- Trunk of a small walking robot; 150 a year, used indoors. Datum: on its underside, midway between its sides and straight below the shoulder axes; x sideways, y back, z up, mm.
- Front: a cover 170 wide and 143 high meets it at y -45, with M3 screws at x ±48, y -38 in floor and roof.
- Shoulder servos: middles at x ±63.9, z 97, axes sideways, cases 24.7 x 32, tails 35.1 down, 2.9 N m. Each arrives from the front with its arm fork, which reaches out sideways, 31 wide, and swings ±90 degrees.
- Hip mounts below: M3 at x ±14 and ±56, y ±14; 6.3 holes at x ±46; 4.9 N m.
- Neck: 33 diameter at y 2.4; mount screws on a 40 square.
- Battery 65.5 x 76 x 26.5, from behind at z 22.5, 12 proud.
- Inside: 86 x 54 power board, 40 fan, two bus adapters on holes 28 x 37, a converter on 37 x 15, an inertial sensor on 15 x 15. The cover carries the computer.
- Back: a hatch over the battery, with M3 screws at x ±38.5, z 22.5 and 6 mm pegs at x ±24, z 43.5; a snap-in main switch, 19 x 12.7; an M8 start button.
- Floor: a lead to each leg, in a grommet for a 13 mm hole.
- A 16 mm stop button, pressed without toppling the robot.

So many things are fitted from inside that I make this a box with an open front, printed in PETG with its back on the bed. Bay, posts and fan collar then rise straight from the back wall. Sides and back are 2.2 mm, floor and roof 3 mm, and the sides 5 mm round the shoulder openings.

Each opening's sill lies 17.5 mm below the shoulder axis. A fork 31 mm wide, turned by 90 degrees, clears it by 2 mm. The servo's pocket has a low inner wall, 12 mm high, so that servo and fork pass over it together. Its 7 mm cheeks reach up to the sill and take the 2.9 N m. The rear cheek tapers along the side wall almost to the back wall.

The stop button sits upright in a notch of the roof's rear corner, on a 4 mm deck, so the hand presses downward.

The model, in build123d:

```python
"""Torso. A box that is open to the front, with pockets for the shoulders' servos, the battery's bay, the fan's collar and the boards' posts."""

import math
from build123d import *

SERVO_TAIL = 35.1
SERVO_W = 24.7
SERVO_T = 32
SERVO_R = 2.5
RIDGE_W, RIDGE_H, RIDGE_END = 13.4, 1.2, 31
CASE_HOLE_PITCH = 20.5
TAIL_HOLE = {1: 29, -1: 32.75}  # from the axis, on the horn's and the idler's side
M3_SINK_D = 6.72
M3_COARSE = 3.6  # ISO 273 coarse, where a screw joins two prints, whose holes stray from each other
M2_CLEAR, M2_HEAD_BORE, M2_PILOT = 2.3, 4.4, 1.6
INSERT_D = 4
INSERT_HOLE = 6.5
INSERT_BOSS = 9
CASE_GRIP = 2
LEAD_IN = 0.6
PILOT_D, PILOT_L = 6, 2.5  # printed pegs that locate the head, the hatch and the pelvis's pieces
PILOT_HOLE, PILOT_SLOT = 6.3, 7.5  # of two pegs, one stands in a hole and the other in a slot that points at it
MOUTH, POCKET_END, POCKET_PLAY, FACE_PLAY = 17.6, 35.5, 0.2, 0.1
POCKET_HALF_W, POCKET_HALF_T = SERVO_W / 2 + POCKET_PLAY, SERVO_T / 2 + FACE_PLAY
GRIP_RIB_W, GRIP_RIB_AT, GRIP_RIB_PLAY = 4, 6, 0.1  # a push fit on the case's flanks; it is closer than the screws in their holes, so the walls take the torque
SLEEVE_HALF = 20.4  # over the walls that the case screws pass
LEAD_WAY_W = 12.4
TIE_W = 2.5
TIE_T = 0.9
TIE_HALF = 3.2
TIE_BRIDGE, TIE_DEPTH, TIE_PLAY, TIE_AT = 1.8, 3.1, 0.25, 26  # its slot lies flush in the link, so far down a servo's tail
TORSO_Z, TORSO_W, TORSO_H = 282.5, 170, 143
SEAM_Y = -45
BACK_Y = 57
TORSO_TOP_R = 5
TORSO_BOTTOM_R = 15
WALL, DECK, SHOULDER_WALL = 2.2, 3, 5  # sides and back; floor and roof; round the shoulder openings
OPENING_HALF, OPENING_Z, OPENING_R, OPENING_TOP_HALF, OPENING_BEND_Z = 39, (79.5, 137.5), 10, 31, 118
SHOULDER_POCKET_DEPTH, POCKET_WALL, CHEEK_T, CHEEK_ROOT = 12, 3, 7, 6  # the pocket's inner wall is low, its cheeks reach the opening's sill
LIP_L = 3
TAB_X = 48
TAB_Y = -38
VENT_Y, VENT_SLOT, VENT_PITCH, VENT_COUNT = -33, (3, 14), 6, 11  # in the roof, over the computer
LEG_LEAD_HOLE = 13
LEG_LEAD_AT = (45, 31)
BATTERY, BATTERY_Z = (65.5, 76, 26.5), 22.5  # three 21700 cells abreast, with their tabs, protection board and wrap
BATTERY_PROUD, BAY_PLAY, BAY_END_PLAY, BAY_LEAD_IN = 12, 0.5, 0.6, 1.5  # its end stands out of the back, where fingers grip it
BAY_FRONT = BACK_Y + BATTERY_PROUD - BATTERY[1] - BAY_END_PLAY - WALL
PLUG_WAY_W, PLUG_WAY_L, PLUG_WAY_TOP = 22, 30, 45.5
HATCH_SCREW_X = 38.5
HATCH_PILOT_AT = (24, 43.5)
POST_D = 5.5
POST_H = 4
BACK_POST_H = 4.1  # the back wall's posts, like the fan's collar, end on a whole layer of the torso's print
BOARD_HOLES = (78, 46)
BOARD_Z = 76.5
ADAPTER_HOLES = (28, 37)
LEG_ADAPTER_AT = (62, 30.5)
UPPER_ADAPTER_AT = (36, 121.5)
CONVERTER_HOLES = (37, 15)
CONVERTER_X = -12
IMU_HOLES = (15, 15)
IMU_X = 23
FAN = 40
FAN_BORE = 38
FAN_HOLES = 32
FAN_AT = (-62, 29)
FAN_PILOT = 2.3
FAN_COLLAR = 7.1
GRILLE_D = 36
GRILLE_SLOT = 3.5
GRILLE_PITCH = 5
GRILLE_COUNT = 7
STOP_NOTCH, STOP_DECK, STOP_AT, STOP_HOLE = (-39, 28.5, 122), 4, (-68, 44), 16.2  # panel hole for a 16 mm button, IEC 60947-5-1
SWITCH_AT = (-31, 111)
SWITCH_HOLE = (19.2, 12.9)
START_AT, START_HOLE = (0, 122), 8.2  # for a push button with an M8 thread
NECK_Y = 2.4
NECK_D = 33
NECK_PLAY = 0.5
NECK_MOUNT_SCREWS = 40
SHOULDER_Z = 379.5
SHOULDER_SERVO_X = TORSO_W / 2 - SHOULDER_WALL - POCKET_HALF_T
PELVIS_SCREWS, PELVIS_PILOT_X = ((14, 56), 14), 46
X, Y, Z = Vector(1, 0, 0), Vector(0, 1, 0), Vector(0, 0, 1)
CUT = Mode.SUBTRACT


def seat(origin, nose, horn):
    """A frame with its x along nose and its z along horn: where a servo, a screw or a board lies."""
    return Location(Plane(origin, x_dir=nose, z_dir=horn))


SHOULDER_SEATS = {s: seat((s * SHOULDER_SERVO_X, 0, SHOULDER_Z - TORSO_Z), Z, X * s) for s in (1, -1)}
BACK_POST_Y, BAY_POST_Y = BACK_Y - WALL - BACK_POST_H, BAY_FRONT - POST_H
BOARD_SEAT = seat((0, BACK_POST_Y, BOARD_Z), X, -Y)
ADAPTER_SEATS = {bus: seat((x, BACK_POST_Y, z), way, -Y) for bus, (x, z), way in (("leg bus", LEG_ADAPTER_AT, -X), ("upper bus", UPPER_ADAPTER_AT, Z))}
FAN_SEAT = seat((FAN_AT[0], BACK_Y - WALL - FAN_COLLAR, FAN_AT[1]), X, -Y)
STOP_SEAT = Pos(*STOP_AT, STOP_NOTCH[2])
CONVERTER_SEAT, IMU_SEAT = (seat((x, BAY_POST_Y, BATTERY_Z), X, -Y) for x in (CONVERTER_X, IMU_X))


def on_tail(servo, wall, distance=TIE_AT):
    """A frame on a sleeve's wall on the idler's side: x runs down the tail."""
    return servo * seat((-distance, 0, -wall), -X, -Z)


SHOULDER_TIES = {s: on_tail(at, SLEEVE_HALF, 29) for s, at in SHOULDER_SEATS.items()}


def corners_of(width, height):
    return [(u * width / 2, v * height / 2) for u in (1, -1) for v in (1, -1)]


def outline(*corners):
    """A sketch through corners (u, v), or (u, v, radius) where one is rounded."""
    with BuildSketch() as sketch:
        Polygon(*[c[:2] for c in corners], align=None)
        for u, v, *radius in corners:
            if radius:
                fillet(sketch.vertices().sort_by_distance((u, v, 0))[0], radius[0])
    return sketch.sketch


def both_sides(*corners):
    """These corners, and their mirror images in u on the way back."""
    return [*corners, *[(-c[0], *c[1:]) for c in reversed(corners)]]


def oblong(u0, u1, v0, v1, *radius):
    return outline((u0, v0, *radius), (u1, v0, *radius), (u1, v1, *radius), (u0, v1, *radius))


def discs(d, *spots):
    with BuildSketch() as sketch:
        with Locations(*(spots or [(0, 0)])):
            Circle(d / 2)
    return sketch.sketch


def slots(length, width, spots, angle=0):
    with BuildSketch() as sketch:
        with Locations(*spots):
            SlotOverall(length, width, rotation=angle)
    return sketch.sketch


def prism(axis, sketch, start, end, mode=Mode.ADD, at=Location()):
    """Extrudes a sketch along an axis of the frame at. Along x it is drawn in (y, z), along y in (x, z), along z in (x, y)."""
    plane, way = {"x": (Plane.YZ, X), "y": (Plane.XZ, Y), "z": (Plane.XY, Z)}[axis]
    extrude(at * Pos(way * start) * plane.location * sketch, amount=end - start, dir=toward(at, way), mode=mode)


def toward(frame, way):
    """A direction of that frame, in the frame round it."""
    return (frame * Pos(way)).position - frame.position


def funnel(at, d, depth=LEAD_IN):
    """A 45 degree lead-in or countersink to a hole of d, whose mouth is at the origin and opens to +z."""
    with Locations(at):
        Cone(d / 2, d / 2 + depth, depth, align=(Align.CENTER, Align.CENTER, Align.MAX), mode=CUT)


def sunk_hole(at, depth):
    """For an M3 ISO 10642 screw whose head lies flush at the origin."""
    prism("z", discs(M3_COARSE), -depth, 0, CUT, at)
    funnel(at, M3_COARSE, (M3_SINK_D - M3_COARSE) / 2 + 0.15)


def pilot(at):
    """A peg with a lead-in"""
    prism("z", discs(PILOT_D), -0.5, PILOT_L - LEAD_IN, at=at)
    with Locations(at * Pos(0, 0, PILOT_L)):
        Cone(PILOT_D / 2, PILOT_D / 2 - LEAD_IN, LEAD_IN, align=(Align.CENTER, Align.CENTER, Align.MAX))


def pilot_holes(hole, slot):
    """For two pegs: the hole places the piece, and the slot only keeps it from turning"""
    angle = math.degrees(math.atan2(slot[1] - hole[1], slot[0] - hole[0]))
    with BuildSketch() as sketch:
        add(discs(PILOT_HOLE, hole))
        add(slots(PILOT_SLOT, PILOT_HOLE, [slot], angle))
    return sketch.sketch


def insert_hole(at, depth=INSERT_HOLE, roof=None):
    """For an M3 heat-set insert. One that is printed lying is pointed toward roof, so that it needs no support"""
    prism("z", discs(INSERT_D), -depth, 0, CUT, at)
    if roof is not None:
        eaves = math.copysign(INSERT_D / 2 * math.sqrt(0.5), toward(at, Y).dot(roof))
        prism("z", outline((0, 0), (eaves, eaves), (0, 2 * eaves), (-eaves, eaves)), -depth, 0, CUT, at)


def posts(at, holes, height=POST_H):
    """Four posts under a board, with pilots for tapping screws"""
    prism("z", discs(POST_D, *corners_of(*holes)), -height - 0.5, 0, at=at)
    prism("z", discs(M2_PILOT, *corners_of(*holes)), -POST_H - 1, 0, CUT, at)


def panel(length, width, *radius):
    return oblong(-length / 2, length / 2, -width / 2, width / 2, *radius)


def tie_slots(*seats, depth=TIE_DEPTH):
    """Two slits with a tunnel between them, which a cable tie is threaded through"""
    inner, outer = TIE_HALF - 0.1, TIE_HALF + TIE_T + TIE_PLAY
    for at in seats:
        prism("x", outline(*both_sides((outer, -depth), (outer, 0), (inner, 0), (inner, -TIE_BRIDGE))), -TIE_W / 2 - TIE_PLAY, TIE_W / 2 + TIE_PLAY, CUT, at)


def servo_pocket(at, mouth=MOUTH, end=POCKET_END + 0.5, reach=(10, 10), lead_way=0, open_end=True):
    """The sleeve for a servo's tail, with a lead-in, ribs that guide its flanks, grooves whose ends stop the case's ridges, and holes for its screws.
    reach: how far the counterbores run on the horn's and the idler's side; 0 for no screws there.
    lead_way: the height of a tunnel for the leads. open_end: the sleeve ends with the tail."""
    section = lambda more: oblong(-POCKET_HALF_W - more, POCKET_HALF_W + more, -POCKET_HALF_T - more, POCKET_HALF_T + more)
    prism("x", section(0), -end, -mouth, CUT, at)
    loft([at * Plane.YZ.offset(-mouth - depth).location * section(LEAD_IN - depth) for depth in (0, LEAD_IN)], ruled=True, mode=CUT)
    for way in (1, -1):
        flank, wall, tail = way * (SERVO_W / 2 + GRIP_RIB_PLAY), way * POCKET_HALF_W, -SERVO_TAIL + SERVO_R / 2
        rib = outline((tail, wall), (tail, flank), (-mouth - 2 * LEAD_IN, flank), (-mouth - LEAD_IN, wall))
        for z in (GRIP_RIB_AT, -GRIP_RIB_AT):
            prism("z", rib, z - GRIP_RIB_W / 2, z + GRIP_RIB_W / 2, at=at)
    groove_w, groove_t = RIDGE_W / 2 + POCKET_PLAY, SERVO_T / 2 + RIDGE_H + POCKET_PLAY
    prism("x", oblong(-groove_w, groove_w, -groove_t, groove_t), -RIDGE_END, -mouth, CUT, at)
    if lead_way:
        prism("x", oblong(-LEAD_WAY_W / 2, LEAD_WAY_W / 2, -SERVO_T / 2 - lead_way, 0), -end, -MOUTH, CUT, at)
    for side, length in zip((1, -1), reach):
        if length:
            spots = [(-TAIL_HOLE[side], way * CASE_HOLE_PITCH / 2) for way in (1, -1)]
            floor = SERVO_T / 2 + CASE_GRIP
            run_out = POCKET_END - TAIL_HOLE[-1]  # the counterbores next to the tail open to its end
            heads = discs(M2_HEAD_BORE, *spots) if side > 0 or not open_end else slots(M2_HEAD_BORE + run_out, M2_HEAD_BORE, [(x - run_out / 2, y) for x, y in spots])
            prism("z", discs(M2_CLEAR, *spots), 0, side * floor, CUT, at)
            prism("z", heads, side * floor, side * (floor + length), CUT, at)


PELVIS_SPOTS = [(x, way * PELVIS_SCREWS[1]) for x in PELVIS_SCREWS[0] for way in (1, -1)]
TAB_SEATS = [seat((s * TAB_X, TAB_Y, z), X, way) for z, way in ((0, -Z), (TORSO_H, Z)) for s in (1, -1)]  # the chest's screws
HATCH_SEATS = [seat((s * HATCH_SCREW_X, BACK_Y, BATTERY_Z), X, Y) for s in (1, -1)]
HATCH_PILOTS = [(s * HATCH_PILOT_AT[0], HATCH_PILOT_AT[1]) for s in (1, -1)]
NECK_MOUNT_SEATS = [Pos(x, NECK_Y + y, TORSO_H) for x, y in corners_of(NECK_MOUNT_SCREWS, NECK_MOUNT_SCREWS)]  # its screws, in the roof
PELVIS_SEATS = [seat((s * x, y, 0), X, -Z) for s in (1, -1) for x, y in PELVIS_SPOTS]


def torso_section(side=0.0, deck=0.0):
    half, low, high = TORSO_W / 2 - side, TORSO_BOTTOM_R - deck, max(TORSO_TOP_R - side, 1)
    return outline((-half, deck, low), (half, deck, low), (half, TORSO_H - deck, high), (-half, TORSO_H - deck, high))


def bay_section(more):
    return oblong(-BATTERY[0] / 2 - more, BATTERY[0] / 2 + more, BATTERY_Z - BATTERY[2] / 2 - more, BATTERY_Z + BATTERY[2] / 2 + more, 1 + max(more, 0))


def plug_way():
    """Over the pack, for its plug, which comes out with it"""
    return oblong(-PLUG_WAY_W / 2, PLUG_WAY_W / 2, BATTERY_Z, PLUG_WAY_TOP, 2)


def grille():
    """Upright slots that fill a circle"""
    with BuildSketch() as sketch:
        for k in range(GRILLE_COUNT):
            u = (k - (GRILLE_COUNT - 1) / 2) * GRILLE_PITCH
            add(slots(2 * math.sqrt((GRILLE_D / 2) ** 2 - u ** 2), GRILLE_SLOT, [(u, 0)], 90))
    return sketch.sketch


def shoulder_opening():
    low, high = OPENING_Z
    with BuildSketch() as sketch:
        with BuildLine():
            FilletPolyline((-OPENING_HALF, OPENING_BEND_Z), (-OPENING_HALF, low), (OPENING_HALF, low), (OPENING_HALF, OPENING_BEND_Z), radius=OPENING_R)
            for way in (1, -1):
                TangentArc((way * OPENING_HALF, OPENING_BEND_Z), (way * OPENING_TOP_HALF, high), tangent=(0, 1))
            Line((-OPENING_TOP_HALF, high), (OPENING_TOP_HALF, high))
        make_face()
    return sketch.sketch


side, back, pad = TORSO_W / 2, BACK_Y - WALL, TORSO_W / 2 - SHOULDER_WALL
tail, cheek = SHOULDER_Z - TORSO_Z - SERVO_TAIL, POCKET_HALF_W + CHEEK_T
inner, sill = SHOULDER_SERVO_X - SLEEVE_HALF, OPENING_Z[0]
notch_x, notch_y, notch_z = STOP_NOTCH
with BuildPart() as part:
    prism("y", torso_section(), SEAM_Y, BACK_Y)
    prism("y", torso_section(WALL, DECK), SEAM_Y, back, CUT)
    for s in (1, -1):
        prism("z", outline((s * pad, SEAM_Y + LIP_L + 1), (s * (side - 1), SEAM_Y + LIP_L + 1), (s * (side - 1), back), (s * pad, back)), sill - 6, TORSO_H - DECK)
        prism("x", shoulder_opening(), s * (pad - 1), s * side, CUT)
        # The servo comes in over the pocket's inner wall; the cheeks take its torque, and blend into the side wall
        plan = [(inner, -cheek), (pad - CHEEK_ROOT, -cheek), (side - 1, -cheek - CHEEK_ROOT - SHOULDER_WALL + 1), (side - 1, back), (inner, cheek)]
        prism("z", outline(*[(s * x, y) for x, y in plan]), tail - POCKET_WALL, sill)
        prism("x", oblong(-POCKET_HALF_W, POCKET_HALF_W, tail + SHOULDER_POCKET_DEPTH, sill), s * inner, s * SHOULDER_SERVO_X, CUT)
        servo_pocket(SHOULDER_SEATS[s], mouth=SHOULDER_Z - TORSO_Z - sill, end=SERVO_TAIL, reach=(5, 0))
        tie_slots(SHOULDER_TIES[s])
    # The stop button's notch
    with BuildPart():
        prism("y", torso_section(), notch_y - WALL, BACK_Y)
        prism("x", oblong(notch_y - WALL, BACK_Y, notch_z - STOP_DECK, TORSO_H), -side, notch_x + WALL, Mode.INTERSECT)
    prism("x", oblong(notch_y, BACK_Y, notch_z, TORSO_H), -side, notch_x, CUT)
    prism("z", discs(STOP_HOLE), -STOP_DECK, 0, CUT, STOP_SEAT)
    prism("z", discs(NECK_D + 2 * NECK_PLAY, (0, NECK_Y)), TORSO_H - DECK, TORSO_H, CUT)
    funnel(Pos(0, NECK_Y, TORSO_H), NECK_D + 2 * NECK_PLAY)
    # Battery bay, with the pelvis's inserts in its footing, and the fan's collar
    prism("y", bay_section(BAY_PLAY + WALL), BAY_FRONT, back)
    for x in {s * x for s in (1, -1) for x in PELVIS_SCREWS[0]}:
        prism("y", oblong(x - INSERT_BOSS / 2, x + INSERT_BOSS / 2, DECK, INSERT_HOLE + 2), -PELVIS_SCREWS[1] - INSERT_BOSS / 2, PELVIS_SCREWS[1] + INSERT_BOSS / 2)
    for at in HATCH_SEATS:
        prism("z", discs(INSERT_BOSS), -INSERT_HOLE - 2, 0, at=at)
    prism("z", panel(FAN + 2, FAN, 4), -FAN_COLLAR, 0, at=FAN_SEAT)
    prism("z", discs(FAN_BORE), -FAN_COLLAR, 0, CUT, FAN_SEAT)
    prism("z", discs(FAN_PILOT, *corners_of(FAN_HOLES, FAN_HOLES)), -FAN_COLLAR, 0, CUT, FAN_SEAT)
    prism("y", bay_section(BAY_PLAY), BAY_FRONT + WALL, BACK_Y, CUT)
    loft([Plane.XZ.offset(depth - BACK_Y).location * bay_section(BAY_PLAY + BAY_LEAD_IN - depth) for depth in (0, BAY_LEAD_IN)], ruled=True, mode=CUT)
    prism("y", plug_way(), BACK_Y - PLUG_WAY_L, BACK_Y, CUT)
    for at in PELVIS_SEATS:
        insert_hole(at, roof=-Y)
    for at in HATCH_SEATS:
        insert_hole(at, INSERT_HOLE + 2)
    for s in (1, -1):
        pilot(seat((s * PELVIS_PILOT_X, 0, 0), X, -Z))
    for at in TAB_SEATS + NECK_MOUNT_SEATS:
        sunk_hole(at, DECK)
    for at, holes in ((BOARD_SEAT, BOARD_HOLES), *[(at, ADAPTER_HOLES) for at in ADAPTER_SEATS.values()]):
        posts(at, holes, BACK_POST_H)
    for at, holes in ((CONVERTER_SEAT, CONVERTER_HOLES), (IMU_SEAT, IMU_HOLES)):
        posts(at, holes)
    # Air comes in by the grille and leaves by the roof's vents and the shoulder openings; holes for the switch, start button, hatch's pegs and leg looms
    for opening in (Pos(FAN_AT) * grille(), Pos(SWITCH_AT) * panel(*SWITCH_HOLE), discs(START_HOLE, START_AT), pilot_holes(*HATCH_PILOTS)):
        prism("y", opening, back, BACK_Y, CUT)
    prism("z", slots(VENT_SLOT[1], VENT_SLOT[0], [((k - (VENT_COUNT - 1) / 2) * VENT_PITCH, VENT_Y) for k in range(VENT_COUNT)], 90), TORSO_H - DECK, TORSO_H, CUT)
    prism("z", discs(LEG_LEAD_HOLE, *[(s * LEG_LEAD_AT[0], LEG_LEAD_AT[1]) for s in (1, -1)]), 0, DECK, CUT)

result = part.part
```
